A robot's arm is closed from two formed ABS halves, 3 mm thick, that meet edge to edge on a flat upright plane. The seam is bonded, filled and painted, and must not open or step. Design the internal piece that lines up and joins the halves along the front of the arm.

The outside of the front seam runs through these points, in mm ahead of the shoulder's axis and above the floor: 44/1,155, 54/1,126, 53/1,070, 48/1,018, 43/978, 40/938, 41/912, 48/895, 62/885, 85/880, 125/875. Away from the seam both skins curve inward.

A steel tube inside leaves at least 15 mm behind the walls. A 14 mm boss comes up through the seam, centred 140 ahead. The arm's steel core takes the tray load, so only handling and knocks reach this seam. There are two arms to a robot: 400 pieces a year.

Butted 3 mm edges give almost no glue area and nothing to align them. A strip across the inside of the seam gives the area and locates the halves, though not flush everywhere.

I cut it from 10 mm ABS plate, so that 5 mm lies behind each half, and it takes the same adhesive as the shells. A CNC router suits it, because the seam lies in one plane and the strip is simply a curved outline in that plane. A laser would melt and char ABS this thick, and the fumes contain hydrogen cyanide. It is 6 mm deep from the wall inward, which leaves about 9 mm to the steel tube.

The outer edge follows the inside of the shells with 0.15 mm for glue. As the skins curve inward, the tight place is at the strip's faces, 5 mm from the seam, so I set the edge by whichever half closes in sooner there. The adhesive fills the gap in the middle, which reaches about 1 mm, and the gap behind the other half, which reaches about 0.8 mm at the shoulder and the elbow. There the strip alone doesn't hold both halves level, so clamp the seam flush until the adhesive has set.

It starts near the shoulder, at about 1,155 high, follows the elbow, and ends about 110 ahead, some 20 mm short of the boss.

The model, in build123d:

```python
"""Arm front rib. The piece is drawn flat: ahead of the shoulder's axis is -x, y is the height above the floor, and the seam's plane is z = 5. The skins' points have these as -y, z and x = 0."""

import functools
import math
from bisect import bisect
from itertools import accumulate
from build123d import *

FRONT, BACK = -1, 1
WALL, DRAFT = 3, 1.5  # the draft in degrees
BOND = 0.15  # the thinnest glue line; the adhesive fills up to 1
RIB_T, RIB_W = 10, 6  # a rib lies across each bonded seam: it locates both halves and laps each by half its thickness
ARM_RIBS = {"back": (0, 0.07, 0.8), "front": (180, 0.07, 0.68)}  # its seam in degrees round the shell, and the shares of the shell's length between which it runs
JOGGLE_Z = (186, 196)
SKIRT = [(18, 253, 229, 221, 3.1, 3), (30, 257, 233, 225, 3.1, 3), (55, 260, 236, 228, 3.1, 3), (90, 260, 236, 228, 3.1, 3),
         (140, 251, 229, 222, 3.1, 3), (200, 240, 219, 214, 3.1, 2.9), (400, 202, 184, 186, 3.1, 2.7), (620, 156, 139, 146, 2.8, 2.5),
         (765, 124, 106, 115, 2.5, 2.4), (826, 106, 84, 91, 2.3, 2.3), (858, 100, 75, 80, 2.3, 2.3), (888, 100, 75, 80, 2.3, 2.3)]
TORSO = [(861, 100, 75, 80, 2.3, 2.3), (890, 100, 75, 80, 2.3, 2.3), (915, 104, 82, 78, 2.3, 2.4), (953, 118, 106, 77, 2.4, 2.6),
         (993, 138, 130, 77, 2.4, 2.8), (1025, 149, 141, 78, 2.2, 3), (1055, 151, 140, 78, 2.2, 3), (1095, 152, 123, 78, 2.3, 3),
         (1137, 153, 94, 77, 2.4, 2.9), (1162, 151, 75, 69, 2.4, 2.6), (1178, 141, 64, 61, 2.2, 2.2), (1190, 105, 57, 55, 2, 2),
         (1201, 68, 52, 51, 2, 2), (1215, 52, 49, 49, 2, 2), (1227, 50, 49, 49, 2, 2), (1262, 50, 49, 49, 2, 2)]
SLOT = [(18, 0), (128, 0), (144, 7), (156, 22), (181, 22), (189, 11), (199, 0), (232, 0)]
SLOT_RUN_OUT = (12, 130)
ARM = [(6, 1179, -10, 1179, 6, 10, 2, 2), (15, 1177, -19, 1177, 11, 33, 2, 2.4), (27, 1170, -31, 1170, 18, 48, 2, 3),
       (40, 1155, -44, 1155, 27, 54, 2.1, 3.2), (48, 1126, -54, 1126, 35, 55, 2.2, 3.2), (47, 1070, -53, 1070, 39, 52, 2.2, 3.1),
       (42, 1018, -48, 1018, 42, 40, 2.2, 2.6), (39, 978, -43, 978, 43, 28, 2.2, 2.2), (37, 928, -40, 938, 44, 27, 2.2, 2.1),
       (35, 880, -41, 912, 45, 27, 2.2, 2.1), (23, 841, -48, 895, 45, 27, 2.2, 2.1), (-10, 822, -62, 885, 45, 27, 2.2, 2.1),
       (-60, 818, -85, 880, 43, 27, 2.2, 2.1), (-120, 821, -125, 875, 39, 27, 2.2, 2.2), (-175, 826, -175, 872, 36, 27, 2.2, 2.2),
       (-235, 827, -235, 873, 43, 31, 2.3, 2.3), (-272, 830, -272, 872, 39, 29, 2.3, 2.3), (-292, 837, -292, 866, 26, 21, 2.1, 2.1),
       (-300, 844, -300, 859, 11, 11, 2, 2)]


def flowing(rows, sizes):
    """A smooth run through the rows that never overshoots them: the row at any share of its length, which the first sizes measure."""
    steps = [math.dist(a[:sizes], b[:sizes]) for a, b in zip(rows, rows[1:])]
    rates = [[(v - u) / h for u, v in zip(a, b)] for a, b, h in zip(rows, rows[1:], steps)]
    between = [[2 * p * q / (p + q) if p * q > 0 else 0 for p, q in zip(a, b)] for a, b in zip(rates, rates[1:])]
    slopes = [rates[0], *between, rates[-1]]
    marks = [0, *accumulate(steps)]

    def row(share):
        k = min(max(bisect(marks, share * marks[-1]) - 1, 0), len(steps) - 1)
        t, h = (share * marks[-1] - marks[k]) / steps[k], steps[k]
        return [(1 + 2 * t) * (1 - t) ** 2 * a + t * (1 - t) ** 2 * h * p + t * t * (3 - 2 * t) * b + t * t * (t - 1) * h * q
                for a, b, p, q in zip(rows[k], rows[k + 1], slopes[k], slopes[k + 1])]

    return row


def solve(rising, value):
    """The share between 0 and 1 at which a rising function has that value."""
    low, high = 0, 1
    for _ in range(40):
        middle = (low + high) / 2
        low, high = (middle, high) if rising(middle) < value else (low, middle)
    return low


def oval(turn, half, depth, fullness, steep=1):
    """A point of a half section, across and along the draw. It leans in from the seam by the draft, and runs straight on behind the seam."""
    c, s = math.cos(turn), math.sin(turn)
    lean = min(math.tan(math.radians(DRAFT)) * steep * depth, half / 4)
    if s < 0:
        return math.copysign(half - lean * s, c), depth * s
    r = (abs(c) ** fullness + s ** fullness) ** (-1 / fullness)
    return (half - lean * r * s) * r * c, depth * r * s


def upright_skin(rows, side):
    """The front or back of the skirt or torso: the point at a share of its length and a turn from the seam."""
    row = flowing(rows, 2)

    def skin(share, turn):
        z, half, ahead, behind, full_ahead, full_behind = row(share)
        under, over = row(share - 0.02), row(share + 0.02)
        steep = min(math.hypot(1, (over[1] - under[1]) / (over[0] - under[0])), 4)
        x, y = oval(turn, half, *((ahead, full_ahead) if side == FRONT else (behind, full_behind)), steep)
        return Vector(x, side * y, z)

    return skin


def eased(value, start, end):
    """Rises smoothly from 0 at the start to 1 at the end."""
    run = min(max((value - start) / (end - start), 0), 1)
    return run * run * (3 - 2 * run)


def band_skin():
    """The foot of the skirt's front."""
    skirt, slot = upright_skin(SKIRT, FRONT), flowing(SLOT, 2)
    share_at = functools.cache(lambda z: solve(lambda share: skirt(share, 0).Z, z))

    def skin(share, turn):
        z, depth = slot(share)
        p = skirt(share_at(z), turn)
        sunk = Vector(p.X, p.Y).normalized() * (depth * eased(-p.Y, *SLOT_RUN_OUT))
        if z > JOGGLE_Z[0]:
            normal = outward("skirt front", share_at(z), turn)
            sunk += Vector(normal.X, normal.Y) * ((WALL + BOND) * eased(z, *JOGGLE_Z) / (1 - normal.Z ** 2))
        return p - sunk + Vector(0, 0, z - p.Z)

    return skin


def arm_skin(side):
    """The outer (1) or inner (-1) half of the arm on the +x side, about its parting plane."""
    row = flowing(ARM, 5)

    def skin(share, turn):
        y0, z0, y1, z1, out, inward, full_out, full_in = row(share)
        back, front = Vector(0, y0, z0), Vector(0, y1, z1)
        across, x = oval(turn, (back - front).length / 2, *((out, full_out) if side > 0 else (inward, full_in)))
        return (back + front) / 2 + (back - front).normalized() * across + Vector(side * x, 0, 0)

    return skin


FORMS = {"skirt front": (upright_skin(SKIRT, FRONT), (0, -1, 0), 60, False),
         "skirt back": (upright_skin(SKIRT, BACK), (0, 1, 0), 60, False),
         "base band": (band_skin(), (0, -1, 0), 90, False),
         "torso front": (upright_skin(TORSO, FRONT), (0, -1, 0), 60, False),
         "torso back": (upright_skin(TORSO, BACK), (0, 1, 0), 60, False),
         "arm outer": (arm_skin(1), (1, 0, 0), 90, True),
         "arm inner": (arm_skin(-1), (-1, 0, 0), 90, True)}


def outward(form, share, turn):
    skin, step = FORMS[form][0], 0.001
    normal = (skin(share, turn + step) - skin(share, turn - step)).cross(skin(share + step, turn) - skin(share - step, turn)).normalized()
    return normal * (1 if form in ("skirt back", "torso back", "arm outer") else -1)


def seam_rib(forms, flat, degrees, first, last):
    """A strip along the inside of a seam, drawn on the plane flat; its edge meets whichever half closes in sooner."""
    def edge_at(share):
        seam, spots = FORMS[forms[0]][0](share, math.radians(degrees)), []
        for form in forms:
            skin, draw = FORMS[form][:2]

            def inside(part):
                turn = abs(math.radians(degrees) - part)
                return skin(share, turn) - outward(form, share, turn) * (WALL + BOND)

            spot = inside(solve(lambda part: inside(part).dot(Vector(draw)), RIB_T / 2))
            spots.append(spot - Vector(draw) * (RIB_T / 2))
        normal = outward(forms[0], share, math.radians(degrees))
        return flat.to_local_coords(min(spots, key=lambda spot: (spot - seam).dot(normal))), flat.to_local_coords(normal)

    steps = round(60 * (last - first)) + 4
    edge = [edge_at(first + (last - first) * k / steps) for k in range(steps + 1)]
    outer = [(spot.X, spot.Y) for spot, _ in edge]
    inner = [tuple(spot - Vector(normal.X, normal.Y).normalized() * RIB_W)[:2] for spot, normal in edge]
    with BuildPart() as rib:
        with BuildSketch():
            with BuildLine():
                Spline(*outer)
                Spline(*inner)
                Line(outer[0], inner[0])
                Line(outer[-1], inner[-1])
            make_face()
        extrude(amount=RIB_T, dir=(0, 0, 1))
    return rib.part


result = seam_rib(('arm outer', 'arm inner'), Plane.YZ, *ARM_RIBS['front'])
```
